- Keeps a battery from rattling in a small flying toy, and takes up differences in its thickness.
- The battery is a soft pouch, 18 mm wide and 22 mm long, 5.8 g. It slides in lengthwise under a flat PA6 deck, with 1.0 mm between the two.
- Datum: centre of the free area on the deck. Two ribs, 0.7 mm high, bound it at 5.2 mm to each side; along the battery's way it is free for 5 mm each way.
- The part stays on the deck when the battery is pulled out, and must not stop it going in.
- Indoor use, 5 to 35 °C, up to 80 % humidity.
- 200,000 a year, placed by hand from below before the battery goes in.

A soft pouch should be held by light pressure over an area. Self-adhesive foam does that, stays on the deck, and comes off a steel-rule die as a flat piece.

The pad is 1.5 mm thick in a 1.0 mm gap, so it is squeezed by a third and can follow a thinner or thicker pouch. If the foam presses with 10 kPa at that squeeze, 63 mm² gives 0.63 N. That is eleven times the battery's weight, yet light enough to slide against.

At 8 × 8 mm it leaves 1.2 mm to each rib, so it can be placed by eye. The corners have a 1 mm radius, which leaves no sharp point for the battery to lift as it slides past.

The model, in build123d:

```python
"""Foam pad. Its face on z = 0 meets the battery; the adhesive face, at z = 1.5, goes up against the deck, centred on the datum."""

from build123d import *

FOAM_SIZE = (8, 8, 1.5)
FOAM_ROUND = 1

with BuildPart() as pad:
    with BuildSketch():
        RectangleRounded(*FOAM_SIZE[:2], FOAM_ROUND)
    extrude(amount=FOAM_SIZE[2])

result = pad.part
```
